Please design the elastic seal for a clamped vacuum pipe joint, 20,000 a year, one per joint.

It sits round an aluminium carrier, in a concave seat with a root diameter of 28.5 mm and an arc radius of 2.5 mm. The rims on either side of the seat are 29.6 mm across. The seal must snap over a rim by hand, stretching no more than 10%, and then stay put by itself.

Two flat flange faces, 40 mm outside, close on it from both sides and stop 3.9 mm apart, symmetrical about the seat. Aim for 20 to 28% squeeze at that stop. Before clamping, the seal must lie inside the flange rim.

One side sees 10⁻⁸ mbar, with traces of pump oil; the other sees room air. The joint is baked at 150 °C.

With the gap fixed at 3.9 mm, the cord sets the squeeze. A round 5.0 mm cord gives 22% as moulded, and about 21% once stretching has thinned it slightly. It also matches the 2.5 mm arc of the seat.

The bore is 28.0 mm, smaller than the 28.5 mm root, so the ring keeps 1.8% stretch and holds itself in place. Passing the 29.6 mm rim takes 5.7%, within the limit for fitting by hand. As moulded it is 38.0 mm across, and about 38.4 mm when seated, inside the 40 mm flange.

I choose FKM because it takes the 150 °C bake and the oil; nitrile can't stand that heat, and silicone lets too much gas through. It is compression moulded in plates that part at the equator. That keeps the flash line off the two crowns that touch the flanges. A post-cure drives out volatiles before the ring meets vacuum.

CAD program (CadQuery, mm):

```python
"""O-ring. The seal at its moulded size, before the seat stretches it."""

import cadquery as cq

O_RING_BORE = 28.0  # ISO 2861 KF25, as moulded: smaller than the seat that it grips
CORD = 5.0  # ISO 2861 KF25: squeezed by 22 % when the flanges stop 3.9 mm apart

o_ring = (
    cq.Workplane("XZ")
    .center((O_RING_BORE + CORD) / 2, 0)
    .circle(CORD / 2)
    .revolve(360, (-(O_RING_BORE + CORD) / 2, 0, 0), (-(O_RING_BORE + CORD) / 2, 1, 0))
)

result = o_ring
```
